This part ties the steel column under a welding robot to the shop floor.

- The column is a welded square tube, 470 mm outside, with 8 mm walls and 20 mm outer corner radii. It stands centred on the part and is welded to it all round.
- Four M20 floor anchors hold it. They must be reachable with a wrench once the column is on.
- The robot loads the floor joint with up to 6 kN m of overturning moment in any direction and 2.6 kN m of twist.
- A screen swings past 420 mm in front of the column's axis; nothing may reach that far.
- Indoor floor, weld spatter, painted.
- 30 a year.

The anchors must stand outside the column, so the plate is 470 mm one way, flush with the column, and 620 mm the other. Four 22 mm holes lie on 380 × 550 mm. That puts them 40 mm outside the column's face, with room for nut and socket.

The worst moment acts toward one corner, where the pulls of both spans add: √((6 / 0.38 / 2)² + (6 / 0.55 / 2)²) = 9.6 kN on one anchor. At 40 mm from the column this bends a strip about 90 mm wide: 384 N m over 90 × 20² / 6 = 6,000 mm³, or 64 MPa. A 20 mm plate of S235 takes that easily and welds well.

The middle does no work, so a 350 mm square opening with 40 mm corners saves weight. It still leaves a ledge of 52 mm inside the column's wall. Outline, opening and holes are all laser-cut in one go; the anchor holes need no closer tolerance.

The model, in FreeCAD:

```python
"""Pedestal foot."""

import FreeCAD as App
import Part
from FreeCAD import Vector

CLEAR = {3: 3.4, 4: 4.5, 5: 5.5, 6: 6.6, 8: 9, 10: 11, 12: 13.5, 16: 17.5, 20: 22}
PEDESTAL = 470
PEDESTAL_PLATE, PEDESTAL_FOOT = 20, 620


def corners(length, width):
    return [Vector(u * length / 2, v * width / 2, 0) for u in (-1, 1) for v in (-1, 1)]


def block(x, y, z, r):
    """A block between the given limits, its edges along z rounded by r."""
    solid = Part.makeBox(x[1] - x[0], y[1] - y[0], z[1] - z[0], Vector(x[0], y[0], z[0]))
    return solid.makeFillet(r, [e for e in solid.Edges if e.BoundBox.ZLength > 1])


def about(size, middle=0):
    return middle - size / 2, middle + size / 2


def make_pedestal_foot():
    foot = block(about(PEDESTAL), about(PEDESTAL_FOOT), (0, PEDESTAL_PLATE), 8)
    foot = foot.cut(block(about(PEDESTAL - 120), about(PEDESTAL - 120), (0, PEDESTAL_PLATE), 40))
    for p in corners(PEDESTAL - 90, PEDESTAL_FOOT - 70):  # floor anchors
        foot = foot.cut(Part.makeCylinder(CLEAR[20] / 2, PEDESTAL_PLATE, p))
    return foot


result = make_pedestal_foot()
Part.show(result)
```
